Design the output member of a steering servo: it takes the last gear mesh and turns the horn. Heights start at the underside of the lower bearing. That bearing has a 5 mm bore and is 3 mm wide. The upper one has a 6 mm bore and spans 15.2 to 18.7, with an O-ring of 6 mm bore above it. The case ends at 20.5, and the horn needs a 25-tooth, 5.9 mm spline 4 mm beyond that, with an M3 screw. The driving pinion has 13 teeth, module 0.4, shift +0.5, at 10.8 mm centres from 6.6 to 11.85. Above it on the same axis turns a 14.7 mm wheel, and at 3.15 to 4.35 a 15.7 mm one. The gear room is 17.2 mm across. Case shoulders between 3.0 and 6.3, standing from 5.8 to 8 mm radius, must stop a 3 mm wide arm at 95 degrees each way. A sensor coupling needs a 1.6 mm slot below. Stall is 4.24 N m, with 212 N on the horn. The servo lives in wet cars, 1,500 a year.

Torque passes from teeth to spline with no joint if everything is one piece, so shaft, wheel, stop lug and spline are cut from one bar of stainless 420. It is turned, milled round the lug and in the spline's grooves, hobbed at the wheel, hardened to 54 HRC and ground on the journals. A 90 degree pointed cutter mills the grooves, as it runs out within 0.4 mm; a hob would run on into the O-ring's journal.

The wheel has 41 teeth with shift -0.5, which keeps the 10.8 mm centres. It is 16.8 mm across and 5 mm wide for a tooth force of 4.24 / 0.0082 = 517 N. The collar under the upper bearing is 6.4 mm: a narrow shoulder for the inner ring, and 0.25 mm clear of the wheel beside it. The 5.5 mm neck clears the lower wheel by 0.22 mm.

The lug reaches 7.25 mm and hangs from the wheel's underside as well as the neck, so it cannot bend like a free arm. The spline's 90 degree grooves go down to 5.2 mm. With the M3 thread inside, torsion there is about 173 MPa at stall. The slot for the coupling is 1.5 mm deep.

CAD program (FreeCAD, mm):

```python
"""Output gear. Shaft, wheel, stop lug and spline in one.

The origin is the shaft's lower end, 0.1 below the underside of the lower bearing.
Names that begin with Z_ are heights above the underside of the servo's case, which lies 18.8 below that of the bearing.
"""

import FreeCAD as App
import Part
from FreeCAD import Vector
from math import acos, cos, hypot, pi, radians, sin, sqrt, tan

Z_TOP = 38
Z_BOSS = Z_TOP + 1.3
LEAD_IN = 0.3
DRILL_ANGLE = 140
SHIFT = 0.5
PRESSURE_ANGLE = 20
BACKLASH = 0.02
OUTPUT_WHEEL = (0.4, 41, -SHIFT)  # module, count, shift
FACE_1, FACE_2, FACE_3, OUTPUT_FACE = 1.2, 1.6, 3, 5
END_PLAY, GAP, CLEAR = 0.2, 0.35, 0.2  # of the gears on their pins; above a wheel that can rise by it; elsewhere
NOSE = 0.15
SHAFT_PLAY = 0.1  # end play of the output shaft
Z_DECK = 21.8  # floor of the gear room
Z_WHEEL_1 = Z_DECK + NOSE
Z_WHEEL_1_TOP = Z_WHEEL_1 + FACE_1
Z_WHEEL_2 = Z_WHEEL_1_TOP + GAP
Z_WHEEL_2_TOP = Z_WHEEL_2 + FACE_2
Z_OUTPUT_WHEEL = Z_WHEEL_2_TOP + 2 * NOSE
Z_OUTPUT_WHEEL_TOP = Z_OUTPUT_WHEEL + OUTPUT_FACE
Z_WHEEL_3 = Z_OUTPUT_WHEEL_TOP + SHAFT_PLAY + NOSE
Z_WHEEL_3_TOP = Z_WHEEL_3 + FACE_3
Z_CEILING = Z_WHEEL_3_TOP + NOSE + END_PLAY
LUG_WIDTH, LUG_REACH, LUG_CORNER, LUG_ROOT, Z_LUG = 3, 7.25, 0.4, 0.2, Z_DECK + 0.4
SPLINE_TEETH, SPLINE_D, SPLINE_ROOT_D = 25, 5.9, 5.2
SPLINE_TIP_D, SPLINE_TIP_HIGH = 5.1, 0.6
Z_SPLINE, Z_SPLINE_TOP = Z_BOSS - CLEAR, Z_BOSS + 4
HORN_THREAD, HORN_DRILL, HORN_SINK = 3, 2.5, 3.6
HORN_TAP_DEEP, HORN_DRILL_DEEP = 7, 8.5
UPPER_BEARING_BORE, LOWER_BEARING_BORE, LOWER_BEARING_WIDTH = 6, 5, 3  # 686 and 685, open, with static ratings of 440 and 280 N
Z_UPPER_BEARING, Z_LOWER_BEARING = Z_CEILING, Z_DECK - LOWER_BEARING_WIDTH
COLLAR_D, NECK_D, ROOT_FILLET = 6.4, 5.5, 0.3  # shoulders for the inner rings
Z_COLLAR = Z_UPPER_BEARING - SHAFT_PLAY
Z_SHAFT = Z_LOWER_BEARING - 0.1
SLOT_WIDTH, SLOT_DEEP = 1.6, 1.5  # drives the sensor coupling
ROOM_CORNER = 2.1
ORIGIN, UP = Vector(0, 0, 0), Vector(0, 0, 1)


def polar(r, angle):
    return Vector(r * cos(angle), r * sin(angle), 0)


def tip_d(teeth):
    module, count, shift = teeth
    return module * (count + 2 + 2 * shift)


def root_d(teeth):
    module, count, shift = teeth
    return module * (count - 2.5 + 2 * shift)


def half_tooth(teeth, r):
    """Half the angle that an involute tooth covers at radius r."""
    module, count, shift = teeth
    pressure, pitch_r = radians(PRESSURE_ANGLE), module * count / 2
    thick = module * (pi / 2 + 2 * shift * tan(pressure)) - BACKLASH
    roll = acos(min(pitch_r * cos(pressure) / r, 1))
    return thick / (2 * pitch_r) + (tan(pressure) - pressure) - (tan(roll) - roll)


def gear_outline(teeth):
    """Involute teeth, the first along +x."""
    module, count, shift = teeth
    root, tip = root_d(teeth) / 2, tip_d(teeth) / 2
    foot = module * count / 2 * cos(radians(PRESSURE_ANGLE))  # the base circle, which lies outside the root
    radii = [foot + (tip - foot) * (k / 4) ** 1.5 for k in range(5)]
    step, wide, narrow = 2 * pi / count, half_tooth(teeth, foot), half_tooth(teeth, tip)
    flanks = []
    for side in (-1, 1):
        involute = Part.BSplineCurve()
        involute.interpolate([polar(r, side * half_tooth(teeth, r)) for r in radii])
        flanks.append([Part.LineSegment(polar(root, side * wide), polar(foot, side * wide)), involute])
    tip_arc = Part.Arc(polar(tip, -narrow), polar(tip, 0), polar(tip, narrow))
    root_arc = Part.Arc(polar(root, wide), polar(root, step / 2), polar(root, step - wide))
    tooth = [curve.toShape() for curve in flanks[0] + [tip_arc] + flanks[1][::-1] + [root_arc]]
    return Part.Face(Part.Wire([edge.rotated(ORIGIN, UP, 360 * k / count) for k in range(count) for edge in tooth]))


def hole(d, start, end, lead_in=0, point=False):
    """The cutter for an upright hole from height start to height end, with a chamfer at the start and perhaps a drill's point."""
    way, r = (1 if end > start else -1), d / 2
    mouth = [(r + lead_in, start), (r, start + way * lead_in)] if lead_in else [(r, start)]
    tip = end + way * r / tan(radians(DRILL_ANGLE / 2)) if point else end
    section = [(0, start), *mouth, (r, end), (0, tip), (0, start)]
    return Part.Face(Part.makePolygon([Vector(x, 0, z) for x, z in section])).revolve(ORIGIN, UP, 360)


def round_corner(centre, start, end):
    """The short arc about centre from start to end."""
    middle = (start - centre) + (end - centre)
    middle.normalize()
    return Part.Arc(start, centre + middle * (start - centre).Length, end)


def lug_plan():
    """The stop lug, which points to -x at neutral, up to the shaft's neck."""
    neck_r, half = NECK_D / 2, LUG_WIDTH / 2
    corner_r, corner_y = LUG_REACH - LUG_CORNER, half - LUG_CORNER
    room_r, room_y = neck_r + ROOM_CORNER, half + ROOM_CORNER
    corner_x, room_x = -sqrt(corner_r**2 - corner_y**2), -sqrt(room_r**2 - room_y**2)
    sides, necks, ends = [], [], []
    for side in (1, -1):
        corner, room = Vector(corner_x, side * corner_y, 0), Vector(room_x, side * room_y, 0)
        neck, end = room * (neck_r / room_r), corner * (LUG_REACH / corner_r)
        inner, outer = Vector(room_x, side * half, 0), Vector(corner_x, side * half, 0)
        sides.append([round_corner(room, neck, inner), Part.LineSegment(inner, outer), round_corner(corner, outer, end)])
        necks.append(neck)
        ends.append(end)
    end_arc = Part.Arc(ends[0], Vector(-LUG_REACH, 0, 0), ends[1])
    neck_arc = Part.Arc(necks[1], Vector(-neck_r, 0, 0), necks[0])
    curves = sides[0] + [end_arc] + sides[1][::-1] + [neck_arc]
    return Part.Face(Part.Wire([curve.toShape() for curve in curves]))


def inner_edges(shape, z):
    """The edges at height z that lie within the wheel's ring of teeth."""
    limit = root_d(OUTPUT_WHEEL) / 2 - 0.1
    return [e for e in shape.Edges if all(abs(v.Z - z) < 1e-4 and hypot(v.X, v.Y) < limit for v in e.Vertexes)]


base = Z_SHAFT
steps = [(0, base), (LOWER_BEARING_BORE - 2 * LEAD_IN, base), (LOWER_BEARING_BORE, base + LEAD_IN),
         (LOWER_BEARING_BORE, Z_OUTPUT_WHEEL_TOP), (COLLAR_D, Z_OUTPUT_WHEEL_TOP), (COLLAR_D, Z_COLLAR), (UPPER_BEARING_BORE, Z_COLLAR),
         (UPPER_BEARING_BORE, Z_BOSS - 2 * CLEAR), (SPLINE_D, Z_SPLINE), (SPLINE_D, Z_SPLINE_TOP - SPLINE_TIP_HIGH), (SPLINE_TIP_D, Z_SPLINE_TOP), (0, Z_SPLINE_TOP)]
groove = (SPLINE_D - SPLINE_ROOT_D) / 2 + CLEAR

# The shaft's seam is at +y, where the slot and a groove remove it; the neck's is at -x, behind the lug.
section = [Vector(0, d / 2, z - base) for d, z in steps]
shaft = Part.Face(Part.makePolygon(section + section[:1])).revolve(ORIGIN, UP, 360)
neck = Part.makeCylinder(NECK_D / 2, Z_OUTPUT_WHEEL - Z_DECK, Vector(0, 0, Z_DECK - base)).rotated(ORIGIN, UP, 180)
wheel = gear_outline(OUTPUT_WHEEL).extrude(UP * OUTPUT_FACE).translated(UP * (Z_OUTPUT_WHEEL - base))
lug = lug_plan().extrude(UP * (Z_OUTPUT_WHEEL - Z_LUG)).translated(UP * (Z_LUG - base))
gear = shaft.multiFuse([neck, wheel, lug])
gear = gear.makeFillet(ROOT_FILLET, inner_edges(gear, Z_OUTPUT_WHEEL_TOP - base))
gear = gear.makeFillet(LUG_ROOT, inner_edges(gear, Z_OUTPUT_WHEEL - base))

root = Vector(SPLINE_ROOT_D / 2, 0, Z_SPLINE - base)
notch = Part.makePolygon([root, root + Vector(groove, -groove, 0), root + Vector(groove, groove, 0), root])
notch = Part.Face(notch).extrude(UP * (Z_SPLINE_TOP - Z_SPLINE))
for k in range(SPLINE_TEETH):
    gear = gear.cut(notch.rotated(ORIGIN, UP, 360 * k / SPLINE_TEETH))

gear = gear.cut(hole(HORN_DRILL, Z_SPLINE_TOP - base, Z_SPLINE_TOP - HORN_DRILL_DEEP - base, point=True))
gear = gear.cut(hole(HORN_THREAD, Z_SPLINE_TOP - base, Z_SPLINE_TOP - HORN_TAP_DEEP - base, (HORN_SINK - HORN_THREAD) / 2))
slot_length = LOWER_BEARING_BORE + 2 * CLEAR
gear = gear.cut(Part.makeBox(SLOT_WIDTH, slot_length, SLOT_DEEP, Vector(-SLOT_WIDTH / 2, -slot_length / 2, 0)))

result = gear
Part.show(result)
```
